Design the lever that passes a slow thermal push to the trip bar of a motor overload relay.

Datum: pivot axis, at the rear face of the link that carries the pivot; x right, y back, z up (mm).

- Pivot: a journal of 3.0 diameter, y 0 to 3.6. A cover stands at y 3.9.
- The lever carries a thin bimetal strip, 0.35 × 6, centred on x 4.1, y -3.9 to 2.1, z -24.6 to -3.2, with a 1.2 hole at z -4.25. A shifter pushes it right at z -23. At least 17 mm above that point must stay free to bend.
- Trip bar: a post with its left face at x -6.8, z -16.7 to -10.8, y 2.1 to 3.6. Move it right by 0.45 to 0.6 mm per mm of push, against 1.5 N.
- A hooked return spring of 2.2 N pulls from (15.4, -10.4) at y 0.8, and must press the strip back on the shifter.
- The link's head, radius 2.5 about (0, -0.8), and its nose, to x 4.7 within z ±0.8, lie in front of y 0.
- 100,000 a year.

The strip must sit in the lever without play, because any looseness would shift the trip point. I mould PBT-GF30 V0 around its top 2.1 mm, and the resin locks through the 1.2 mm hole. That leaves 17.7 mm free above the shifter.

The body is a plate 1.5 mm thick in the plane of the bar's post. Its rounded finger touches the post 12 mm below the pivot, so the bar moves 12/23 = 0.52 mm per mm of push.

The hub runs forward almost to the link, which gives 3.45 mm of bearing length. Its 3.2 mm bore turns freely on the journal.

The spring peg stands at x 7.6, z -3.4. The spring's line passes 2.5 mm from the pivot there, so 2.2 N returns the strip with about 0.24 N at the shifter. A small lug at the peg's end keeps the hook from slipping off.

CAD program (OpenSCAD, mm):

```openscad
// Release lever. x and z run from the pivot axis, y from the relay's front: the brief's y 0, the link's rear face, is y 42.2 here.

$fn = 96;
eps = 0.01;

DRAFT = 0.6;
LINK_Y = [37, 42.2];
JOURNAL_D = 3;
LEVER_Y = [44.3, 45.8];
FINGER = [-7.6, -12];  // from the lever's pivot
FINGER_D = 1.6;
LEVER_PEG = [7.6, -3.4];
PEG_D = 1.6;
PEG_LUG_Y = [41.8, 42.7];
// x and z from the lever's pivot, y from the relay's front
COMP_T = 0.35;
COMP_W = 6;
COMP_X = 4.1;
COMP_Y = 41.3;
COMP_Z = [-24.6, -3.2];
COMP_GRIP = [-5.3, -2.6];
COMP_HOLE = 1.2;

x = FINGER[0];
z = FINGER[1];
r = FINGER_D / 2;
thickness = LEVER_Y[1] - LEVER_Y[0];
boss_length = LEVER_Y[1] - LINK_Y[1] - 0.15;

// Children at y, drawn in x and z; a positive extrusion goes forward.
module front(y) {
    translate([0, y, 0]) rotate([90, 0, 0]) children();
}

module compensator() {  // bimetal DIN 1715 TB20110, active side to -x, 0.019 mm a kelvin at the shifter
    difference() {
        translate([COMP_X, COMP_Y, (COMP_Z[0] + COMP_Z[1]) / 2])
            rotate([90, 0, 90])
                linear_extrude(COMP_T, center = true)
                    offset(r = 0.5) offset(delta = -0.5)
                        square([COMP_W, COMP_Z[1] - COMP_Z[0]], center = true);
        // hole
        translate([COMP_X, COMP_Y, (COMP_GRIP[0] + COMP_Z[1]) / 2])
            rotate([90, 0, 90])
                cylinder(d = COMP_HOLE, h = 2 * COMP_T, center = true);
    }
}

module plate() {
    front(LEVER_Y[1])
        linear_extrude(thickness)
            polygon([
                [-2, 1], [x - r, z + 4.4], [x - r, z], [x + r - 0.3, z], [x + r - 0.3, z + 2.8], [x + 2.1, z + 3.4],
                [COMP_X - 1.4, COMP_GRIP[0]], [COMP_X + 1.4, COMP_GRIP[0]], LEVER_PEG, [2, 0],
            ]);
}

module finger() {
    front(LEVER_Y[1]) translate(FINGER) cylinder(r = r, h = thickness);
}

module hub() {
    front(LEVER_Y[1]) cylinder(r = 2.5, h = boss_length);
}

module peg() {
    front(LEVER_Y[1]) translate(LEVER_PEG) cylinder(d = PEG_D, h = boss_length);
}

module grip() {
    size = [2.8, COMP_GRIP[1] - COMP_GRIP[0]];
    length = COMP_W + 0.9;
    inset = length * tan(DRAFT);
    front(LEVER_Y[0])
        translate([COMP_X, (COMP_GRIP[0] + COMP_GRIP[1]) / 2])
            linear_extrude(length, scale = [1 - 2 * inset / size[0], 1 - 2 * inset / size[1]])
                square(size, center = true);
}

module lug() {  // keeps the spring's hook on the peg
    translate([LEVER_PEG[0], (PEG_LUG_Y[0] + PEG_LUG_Y[1]) / 2, LEVER_PEG[1] + 0.45])
        cube([0.9, PEG_LUG_Y[1] - PEG_LUG_Y[0], 1.9], center = true);
}

module bore() {
    front(LEVER_Y[1] + eps) cylinder(r = JOURNAL_D / 2 + 0.1, h = 4 + eps);
}

difference() {
    union() {
        plate();
        finger();
        hub();
        peg();
        grip();
        lug();
    }
    bore();
    compensator();
}
```
